This piece gives the column of a turning table a true seat on a welded frame. It is welded on a hollow rail 160 mm wide with 6 mm walls and 12 mm corner radii. The column's foot plate is 150 × 200 mm and 20 mm thick. Its centre lies 105 mm from the rail's end and 7 mm off the rail's centre line, toward the inside of the frame. It is held by four M10 × 30 screws, 104 mm apart across the rail and 166 mm along it, and located by two 8 mm dowels midway between the screws of each end pair. The table's drive can twist the column about an axis across the rail's length with 1,030 N m. Each frame has four such seats, two of them spare, which makes 1,200 a year. On the spare ones the same holes lie 7 mm toward the outside of the frame instead.

Welding pulls the rail out of true, so the seat has to be machined afterwards, and a 6 mm rail wall is too thin to face and thread. I add a laser-cut S235 plate, 12 mm thick when finished. It is 148 mm wide, which leaves 6 mm on each side of the rail for the weld, and 440 mm long. Those 6 mm lie on the rail's rounded corners, as its flat is only 160 − 2 × 12 = 136 mm wide. Under the pad's long edges the rail has already fallen away by 12 − √(12² − 6²) = 1.6 mm, so the fillet welds there are made 1.6 mm larger in the leg, to fill the gap.

The top is faced, and the four M10 threads and two 8 mm dowel holes are made after welding, so they agree with the other seats of the frame. A 30 mm screw through a 20 mm foot engages 10 mm of thread. The twist pulls two screws with 1,030 / 0.166 / 2 = 3.1 kN each, which M10 carries easily. The outermost screws stand 15 mm from the pad's edge. The foot itself overhangs that edge by 8 mm on the inner side, beyond its screws. Cut edges are broken by 0.3 mm by hand.

The part in CadQuery (millimetres):

```python
"""Rail pad. The origin is the middle of its underside; the rail's end lies at y = -223, and the inside of the frame toward +x (toward -x at a spare seat)."""

import cadquery as cq

EDGE_BREAK = 0.3  # dressed by hand, on sawn and laser-cut pieces that are too large for the tumbler
DOWEL = 8

COLUMN_X = -75
FRAME_INSIDE = 1140
END_RAIL_WIDTH, END_RAIL_WALL = 160, 6
END_RAIL_X = FRAME_INSIDE + END_RAIL_WIDTH / 2
PAD = 12
SPINDLE = (-1138, -590)
PAD_Y, PAD_LENGTH = -472, 440
COLUMN_FOOT_SCREWS = (104, 166)
COLUMN_SPOT = (SPINDLE[0] + COLUMN_X, SPINDLE[1])

# the plate
pad = (
    cq.Workplane("XY")
    .box(END_RAIL_WIDTH - 2 * END_RAIL_WALL, PAD_LENGTH, PAD, centered=(True, True, False))
    .edges("|Z")
    .fillet(3)
    .faces("|Z")
    .edges()
    .chamfer(EDGE_BREAK)
)

# foot screws, and two dowels, each between two screws of the rectangle
result = (
    pad.faces(">Z")
    .workplane(origin=(COLUMN_SPOT[0] + END_RAIL_X, COLUMN_SPOT[1] - PAD_Y, PAD))
    .rarray(*COLUMN_FOOT_SCREWS, 2, 2)
    .hole(10)
    .pushPoints([(0, COLUMN_FOOT_SCREWS[1] / 2), (0, -COLUMN_FOOT_SCREWS[1] / 2)])
    .hole(DOWEL)
)
```
